- Magnetic core of an 800/5 A, 50 Hz current transformer. Its secondary feeds a relay that trips a breaker without any other supply.
- Datum: the axis of the primary, a single straight conductor of 22 mm diameter at 24 kV, and the middle of the transformer's length.
- The secondary has 800/5 = 160 turns and covers the core on all sides, 3 mm thick.
- At 5 A, relay, leads and winding together take 45 V. The core may not saturate there.
- Room: at least 20 mm of insulation between conductor and winding. The whole is cast into a resin ring 164 mm across and 96 mm long, with at least 20 mm of resin round the winding and 12 mm at each face.
- The winding wire is enamelled, and may not be cut by the core or shorted to it.
- -40 to +40 °C; 1,800 a year.

The voltage sets the iron. With 160 turns at 50 Hz, 1,200 mm² give 4.44 x 50 x 160 x 1.7 T x 0.0012 m² = 72 V before the steel saturates. The 45 V that are needed take it to only about 1.05 T, which leaves 0.65 T for magnetism that an earlier fault has left behind. A ring without a gap can keep well over 1 T, and then the core saturates in the first half-wave of the next fault. At a steady 5 A the second half-wave draws the flux back, and its whole swing of 2.1 T then fits between -1.7 and +1.7 T: the relay loses up to 10 ms of its supply. For that half-wave the core misses its need, but the trip is not lost: from empty, 5 A fill the relay's trip capacitor in 0.12 s, or in 0.13 s with this loss, and the relay is set to trip after 0.2 s. So the core can stay as it is, as long as that delay is not set below 0.13 s.

The core is a ring wound from 0.3 mm strip of grain-oriented steel. The flux then follows the grain all the way round and crosses no air gap, so little current is lost in magnetising it. Resin bonds the turns, and a coat of epoxy powder covers the edges of the strip, which would otherwise cut the enamel of the wire.

The bore is 72 mm: less 3 mm of winding, that leaves 22 mm to the conductor. Outside, 114 mm keeps 22 mm of resin round the winding. The section is 21 x 60 mm, 1,260 mm² in all, as about a twentieth is lost between the turns. With its winding the core is 66 mm long, so each face keeps 15 mm.

CAD program (CadQuery, mm):

```python
"""Transformer core."""

import cadquery as cq

CORE_R = (36, 57)
CORE_W = 60

core = (
    cq.Workplane("XY")
    .workplane(offset=-CORE_W / 2)
    .circle(CORE_R[1])
    .circle(CORE_R[0])
    .extrude(CORE_W)
)

result = core
```
